A mirror hangs above a lying baby. This piece is its decorative body, which carries the mirror and hangs from a link.

- Mirror: a film disc, 70 mm across and 0.5 mm thick, held on the front by an ABS ring 80 mm across.
- The ring is welded on ultrasonically. It brings its own melting ridge, at 36 mm radius, and three pins, 2 mm across and 1.8 mm long, at 37.5 mm radius and at 30, 150 and 270 degrees.
- Link: its hook is 7 mm wide and snaps on a 4 mm bar. It fills a radius of 5.7 mm round the bar's centre, and the toy is lifted 4 mm to release it.
- At rest the mirror must tilt 15 to 30 degrees down toward the baby.
- A child may pull with 90 N at any edge.
- It will be mouthed and dropped.
- The maker prefers moulds without side slides. Volume: 100,000 a year.

The ring is ABS and must weld on, so the body is ABS too, injection moulded as a six-petalled shell 6 mm deep with a 1.8 mm wall. Three 2.1 mm holes take the ring's pins.

The tilt comes from where it hangs. The bar is 36 mm above the centre and 16 mm behind the front face, so the weight swings the face down by a little over 20 degrees. That is to be checked on a moulded piece.

The bar is the top of a staple with a 12 mm opening, wide enough for the hook. At 90 N it bears 90 x (12/4 - 7/8) / 6.3 mm³ = 30 MPa, against about 42 for ABS.

Standing so far off a thin wall, the staple would lever on it. Two ribs from each leg, 1.6 mm thick and 12 mm high at the leg, lead the pull 70 mm down the back and 30 mm toward the side petals.

A window in the face lets the mould reach the far side of the bar without a slide.

The part in CadQuery (millimetres):

```python
"""Flower."""

import cadquery as cq
from math import cos, radians, sin

DRAFT = 1.5
CORE_DRAFT = 0.6
PLAY = 0.2
WELD_PIN = 2
WELD_PLAY = 0.05
TOY_BAR = 4
TOY_WALL = 1.8
FLOWER_H = 6
FLOWER_EDGE = 4
FLOWER = [(r * sin(radians(-30 * i)), r * cos(radians(30 * i)), corner) for i, (r, corner) in enumerate([(60, 20), (41, 4)] * 6)]
BEZEL_PINS_R = 37.5
STAPLE_Y = 36
STAPLE_Z = -10
STAPLE_W, STAPLE_GAP, BRACE_T, BRACE_H, BRACES = 20, 12, 1.6, 12.5, {0: 70, 65: 30}  # ribs from each leg of the staple, angle: length


def oblong(length, width, radius, x=0, y=0):
    return [(x + i * length / 2, y + j * width / 2, radius) for i, j in ((-1, -1), (1, -1), (1, 1), (-1, 1))]


def outline(corners, inset=0):
    wire = cq.Wire.makePolygon([cq.Vector(x, y, 0) for x, y, _ in corners], close=True)
    for x, y, radius in corners:
        corner = [v for v in wire.Vertices() if (v.Center() - cq.Vector(x, y, 0)).Length < 1e-4]
        wire = wire.fillet2D(radius, corner)
    return wire.offset2D(-inset)[0] if inset else wire


def pad(corners, root, tip, inset=0, angle=CORE_DRAFT):
    """A drafted block or pocket, with that outline at the height root."""
    block = cq.Workplane("XY").add(outline(corners, inset)).toPending().extrude(tip - root, taper=angle)
    return block.translate((0, 0, root))


def pillow(corners, height, edge, inset=0):
    """The round-edged body of a half shell; with an inset, the room in it."""
    return pad(corners, 0, height - inset, inset, DRAFT).faces(">Z").edges().fillet(edge - inset)


def staple_window():
    return pad(oblong(STAPLE_GAP, 7.5, 0.5, y=STAPLE_Y), FLOWER_H + 1, STAPLE_Z)


def brace(length):
    """A round-edged rib that hangs from a wall at z = 0, and falls away toward -Y."""
    slope = cq.Plane(origin=(0, 0, 0.5 - BRACE_H), xDir=(1, 0, 0), normal=(0, BRACE_H - 2, length))
    rib = (
        pad(oblong(BRACE_T, length, 0.7, y=-length / 2), 0, -BRACE_H)
        .intersect(cq.Workplane(slope).box(4 * length, 4 * length, 4 * length, centered=(True, True, False)))
        .faces("<Z").edges().fillet(0.4)
        .union(pad(oblong(BRACE_T + TOY_WALL + PLAY, length + TOY_WALL + PLAY, 1, y=-length / 2), 0, 0.5))
    )
    foot = rib.faces("|Z").faces("<Z").val().innerWires()[0]
    return rib.newObject(foot.Edges()).fillet(TOY_WALL / 2)


flower = (
    pillow(FLOWER, FLOWER_H, FLOWER_EDGE)
    .cut(pillow(FLOWER, FLOWER_H, FLOWER_EDGE, TOY_WALL))
    .union(pad(oblong(STAPLE_W, 6, 1, y=STAPLE_Y), FLOWER_H - 1, STAPLE_Z))  # the staple that it hangs by
)
for angle, length in BRACES.items():  # they lead a pull from the staple's legs into the petals
    rib = brace(length)
    for side in (-1, 1):
        flower = flower.union(
            rib.rotate((0, 0, 0), (0, 0, 1), side * angle)
            .translate((side * (STAPLE_W + STAPLE_GAP) / 4, STAPLE_Y, FLOWER_H - TOY_WALL))
        )
flower = flower.cut(staple_window())
flower = flower.union(cq.Workplane("YZ", origin=(-9, STAPLE_Y, STAPLE_Z)).circle(TOY_BAR / 2).extrude(18))
flower = flower.cut(
    cq.Workplane("XY").polarArray(BEZEL_PINS_R, 30, 360, 3).circle(WELD_PIN / 2 + WELD_PLAY).extrude(FLOWER_H)
)

result = flower
```
